- What it does: carries a round polyurethane cord that moves foam balls through a robot. Some copies drive their cord, others are driven by it.
- Datum: the middle of the cord, on the shaft's axis.
- Cord: 6 mm in diameter, with its centre on a 32 mm radius.
- Shaft: 14 mm, with a 4 mm cross hole 15.5 mm from the datum for a spring pin 28 mm long.
- The next pulley's cord may be as near as 30 mm. On the pin's side a bearing block may begin 27 mm from the datum.
- Worst load: 6 N m from a stalled motor, taken by one pulley, at up to 700 rpm.
- Dry indoor use, with no lubrication.
- Five a year.

At five a year this is a lathe job. Acetal cuts cleanly, is light and treats the cord gently.

The rim is 64 mm across and 16 mm wide, with a half-round groove of 3 mm radius. Half of the cord lies in the groove, and the other half stands out to grip the ball.

The hub stands on one side only, where the shaft has its cross hole. It is 28 mm across to match the pin and ends 20 mm from the cord's middle. That leaves 7 mm to the nearest bearing block and 2 mm to the next pulley's rim.

A pin bearing on plastic is the point to check. At 6 N m each hub wall takes about 285 N on 4 × 6.95 mm, or 10 MPa, which acetal carries easily.

The bore is 14.1 mm, with lead-ins for sliding along the shaft. One face is dished in two steps, and the other is raised to match.

The part in CadQuery (millimetres):

```python
"""Pulley."""

import cadquery as cq

BREAK = 0.5  # lead-in chamfer
PULLEY_R, CORD_D = 32, 6
PULLEY_W, PULLEY_HUB_D, PULLEY_HUB, PIN_D, PIN_AT, SHAFT_D = 16, 28, 12, 4, 15.5, 14

r = PULLEY_R
bore = (SHAFT_D + 0.1) / 2
hub = PULLEY_HUB_D / 2
cord = CORD_D / 2

half = PULLEY_W / 2
top = half + PULLEY_HUB

piece = (
    cq.Workplane("XZ")
    # recessed underside
    .moveTo(bore + BREAK, 3 - half)
    .lineTo(r - 11, 3 - half)
    .lineTo(r - 11, 1.5 - half)
    .lineTo(r - 5, 1.5 - half)
    .lineTo(r - 5, -half)
    .lineTo(r, -half)
    # rim with the cord groove
    .lineTo(r, -cord)
    .threePointArc((r - cord, 0), (r, cord))
    .lineTo(r, half)
    # stepped upper side
    .lineTo(r - 5, half)
    .lineTo(r - 5, half + 1.5)
    .lineTo(r - 11, half + 1.5)
    .lineTo(r - 11, half + 3)
    .lineTo(hub, half + 3)
    # hub and bore
    .lineTo(hub, top - BREAK)
    .lineTo(hub - BREAK, top)
    .lineTo(bore + BREAK, top)
    .lineTo(bore, top - BREAK)
    .lineTo(bore, 3 - half + BREAK)
    .close()
    .revolve(360, (0, 0), (0, 1))
)

# pin hole across the hub
pin = cq.Workplane("YZ", origin=(0, 0, PIN_AT)).circle(PIN_D / 2).extrude(PULLEY_HUB_D, both=True)

result = piece.cut(pin)
```
